- Guides the left side of channel or bar as it enters a section shear, and is reset by hand for each width.
- Datum: centre of the face plate that it slides on, which is 302 mm high and 25 mm thick.
- The plate has two level slots, 10.3 mm wide, 124 mm above and 128 mm below the datum. Standard 10 x 30 mm dowels run in them.
- The plate's stock opening is 196 mm high, centred 2 mm below the datum, and the fence must guide over all of it.
- A clamping arm, 12 mm thick and 70 high, joins the fence's left edge 2 mm below the datum.
- Travel: 37 mm sideways.
- Load: allow 5 kN sideways, anywhere over the stock opening, when stock kicks.
- Scale and dust; 300 a year.

A straight bar does the job: 302 mm long to match the face plate, 52 mm wide and 20 mm thick. It covers the whole stock opening and reaches both slots.

The dowels slide in their slots, so the clamping arm takes the sideways push. At the end of the stock opening, 63 mm beyond the arm, 5 kN gives 315 N m. The 52 mm width lies in the direction of the push, so the stress is only 35 N/mm². Mild steel S235 is enough, and it welds readily to the clamping arm.

Two 10 mm holes in the back, 15 mm deep, hold the dowels and stop 5 mm short of the front. The dowels then stand 15 mm or so into the slots and keep the fence at its height as it slides. The holes are reamed for a press fit. The bar is sawn from 60 x 20 flat and milled to width.

The part in FreeCAD (millimetres):

```python
"""Section fence. Heights are measured from the floor under the machine: the face plate's centre lies at z = 1187. The fence's back is at y = 0."""

import FreeCAD as App
import Part
from FreeCAD import Vector

FRONT = Vector(0, -1, 0)
SECTION_Z = (1036, 1338)
SECTION_SLOT_Z = (1059, 1311)
FENCE_BAR_W = 52
FENCE_BAR_T = 20
FENCE_DOWEL = 10

bar = Part.makeBox(
    FENCE_BAR_W,
    FENCE_BAR_T,
    SECTION_Z[1] - SECTION_Z[0],
    Vector(-FENCE_BAR_W / 2, -FENCE_BAR_T, SECTION_Z[0]),
)
for z in SECTION_SLOT_Z:
    bar = bar.cut(Part.makeCylinder(FENCE_DOWEL / 2, 15, Vector(0, 0, z), FRONT))

result = bar
Part.show(result)
```
